Wherever an M5 button-head screw (head 9.5 mm across) fixes a robot's moulded plastic skin to the metal behind it, this piece goes between them, so that the joint stays tight although plastic creeps. The skin is nominally 3 mm thick and lies directly on the metal; its hole is 12 mm across and may sit up to 1.5 mm off the screw's axis in any direction, yet must stay covered. The screw is tightened to about 5 kN; 2,400 pieces are needed a year, for indoor use.

If the screw pressed on plastic, its tension would fade. So a metal sleeve takes the clamping force straight to the frame, and a flange on it merely keeps the skin in place.

The shank is 3 mm long, like the skin, and 9 mm across with a 5.3 mm bore. Its ring of 41.6 mm² carries 5 kN at 120 MPa, which 6061-T6 stands. In the 12 mm hole it has the 1.5 mm of play that the skin's scatter asks for.

The flange is 18 mm across and 1 mm thick. With the hole fully off centre it still overlaps the edge by 1.5 mm. Where the moulded wall comes out thin, the skin can move slightly under the flange; I accept that. Where it comes out thick, it must be skimmed round the hole, or the shank won't reach the metal.

At 2,400 a year it suits bar turning: turned, drilled and parted off in one set-up.

The part in FreeCAD (millimetres):

```python
"""Shell collar."""

import FreeCAD as App
import Part
from FreeCAD import Vector

WALL = 3.0
LIMITER_D, LIMITER_BORE, LIMITER_FLANGE_D, LIMITER_FLANGE_T = 9, 5.3, 18, 1  # a collar takes each M5 screw's clamping load past the plastic


def turned(points):
    """A body of revolution about z, from points (radius, z)."""
    wire = Part.makePolygon([Vector(x, 0, z) for x, z in points + points[:1]])
    return Part.Face(wire).revolve(Vector(0, 0, 0), Vector(0, 0, 1), 360)


# as long as the plastic is thick, so that its screw tightens on metal
bore, shank, flange = (d / 2 for d in (LIMITER_BORE, LIMITER_D, LIMITER_FLANGE_D))
result = turned([(bore, -WALL), (shank, -WALL), (shank, 0), (flange, 0), (flange, LIMITER_FLANGE_T), (bore, LIMITER_FLANGE_T)])
Part.show(result)
```
